A vehicle's side box has a floor and a deck of 3 mm steel sheet, 162 mm apart, whose outer edges lie in one vertical plane. A removable 3 mm aluminium panel, 1,165 mm long, closes that side and is held at both ends by the box's end walls. Near mid-length it needs a support that takes two M5 screws, 30 and 140 mm above the floor, with the panel lying flat in the plane of the edges. Someone may push there with 500 N. The box is wet inside; 40 supports are needed a year.

The support is an upright strip between floor and deck, 40 mm wide and 162 mm high, welded to both with its outer face flush with their edges. It also props the deck at mid-length.

Five millimetres of thickness lets the M5 threads be cut straight into it, with six turns of engagement, so no nuts are needed behind the panel. It is also enough for the push: 500 N at mid-height gives 20 N m on a 40 × 5 mm section, or 121 MPa, about half the yield of S235.

The blank is laser-cut from the same mild steel as the box. The two holes are then drilled and tapped, and masked while the welded box is painted.

The model, in CadQuery:

```python
"""Panel post. It lies on its face: Y is its height above the ground, with the box's floor at Y = 515, and Z is its thickness."""

import cadquery as cq

HULL_LINE = [(-740, 494), (-740, 270), (-600, 150), (610, 150), (775, 240), (775, 385), (640, 494)]  # belly and nose
TOP_T = 6
HULL_TOP = HULL_LINE[0][1] + TOP_T
PAD_H = 4
BODY_REAR = -720
BODY_FRONT = 445
DECK_Z = 680
BODY_T = 3
FLOOR_T = 3
BODY_FOOT = (76, 80, 8)
FLOOR_Z = HULL_TOP + PAD_H + BODY_FOOT[2]
WALL_Z, WALL_H = FLOOR_Z + FLOOR_T, DECK_Z - BODY_T - FLOOR_Z - FLOOR_T
POST_X = -140
PANEL_POST = (40, 5)
PANEL_SCREWS = [(x, z) for x in (BODY_REAR + 30, POST_X, BODY_FRONT - 30) for z in (545, 655)]

POST_HOLES = [(0, z) for x, z in PANEL_SCREWS if x == POST_X]

post = (
    cq.Workplane("XY")
    .center(0, WALL_Z + WALL_H / 2)
    .rect(PANEL_POST[0], WALL_H)
    .extrude(PANEL_POST[1])
    .faces(">Z")
    .workplane(origin=(0, 0, 0))
    .pushPoints(POST_HOLES)
    .hole(5)  # threads stand at their major diameter
)

result = post
```
